- Stops a gust from lifting a cleaning robot off a row of solar modules, by catching under the module's frame.
- Datum: the upright plane in which two guide rollers touch the frame's edge, and the frame's top.
- Mounted on: a flat underside 10 mm above the frame's top, from 12 to 60 mm outside the plane, with M5 clearance holes 34 mm outside it and 16 mm either side of the middle.
- Frame: 30 to 40 mm deep. Its edge can be up to 15 mm inside the plane, and neighbouring frames step by 20 mm. It must not touch in normal travel.
- The space under the frame is free for 50 mm.
- Rollers leave 130 mm between them.
- Load: 200 N, taken 24 mm inside the plane.
- Wet, dusty, may scrape the frame. 600 a year.

In normal travel the hook touches nothing; in a gust it must hold 200 N without unbending. It is a Z of 3 mm stainless 304, laser-cut and bent twice. Painted or anodised metal would lose its skin where it scrapes the frame.

The upright stands 12 mm outside the rollers' plane, out of the frame's way. The lower arm's upper face is 62 mm below the frame's top: 22 mm under the deepest frame, which leaves 2 mm over a 20 mm step. Its tip reaches 36 mm inside the plane, so at least 21 mm stays under the frame when the edge is furthest away.

The highest stress is at the mounting screws, 58 mm from the load. Across 64 mm of width less two 5.5 mm holes it is 11,600 N mm / 79.5 mm³ = 146 MPa, below 304's yield of about 205. The tip is well rounded, so that it slides past frame corners.

CAD program (CadQuery, mm):

```python
"""Hook. The rollers' plane is y = 30, with y running outward; the frame's top is z = 0."""

import cadquery as cq

SIDES = (-1, 1)
BRACKET = 3
PLATE = 6
THICK_R = 4
CLEAR = {3: 3.4, 4: 4.5, 5: 5.5, 6: 6.6, 8: 9}
WHEEL_W = 26
WHEEL_U = 15
OUTER_FOOT = 16
EDGE_U = WHEEL_U + WHEEL_W / 2 + 2  # where the rollers bear
CARRIER_Z = OUTER_FOOT - PLATE
CARRIER_U0 = EDGE_U + 12
CARRIER_U1 = 90
HOOK_W, HOOK_TIP, HOOK_Z, HOOK_BOLT = 64, -6, -62, (16, 64)


def bends(*places):
    """Selects the edges across the sheet at two (y, z) corners."""
    a, b = (cq.selectors.NearestToPointSelector((0, y, z)) for y, z in places)
    return a + b


hook = (
    cq.Workplane("YZ")
    .polyline([
        (CARRIER_U1, CARRIER_Z),
        (CARRIER_U0, CARRIER_Z),
        (CARRIER_U0, HOOK_Z),
        (HOOK_TIP, HOOK_Z),
        (HOOK_TIP, HOOK_Z - BRACKET),
        (CARRIER_U0 + BRACKET, HOOK_Z - BRACKET),
        (CARRIER_U0 + BRACKET, CARRIER_Z - BRACKET),
        (CARRIER_U1, CARRIER_Z - BRACKET),
    ])
    .close()
    .extrude(HOOK_W / 2, both=True)
)
hook = hook.edges(
    bends((CARRIER_U0, CARRIER_Z), (CARRIER_U0 + BRACKET, HOOK_Z - BRACKET))
).fillet(THICK_R + BRACKET)
hook = hook.edges(
    bends((CARRIER_U0 + BRACKET, CARRIER_Z - BRACKET), (CARRIER_U0, HOOK_Z))
).fillet(THICK_R)
hook = hook.edges("|Z and <Y").fillet(HOOK_W / 2 - 4)
hook = (
    hook.copyWorkplane(cq.Workplane("XY", origin=(0, 0, CARRIER_Z)))
    .pushPoints([(s * HOOK_BOLT[0], HOOK_BOLT[1]) for s in SIDES])
    .hole(CLEAR[5])
)

result = hook
```
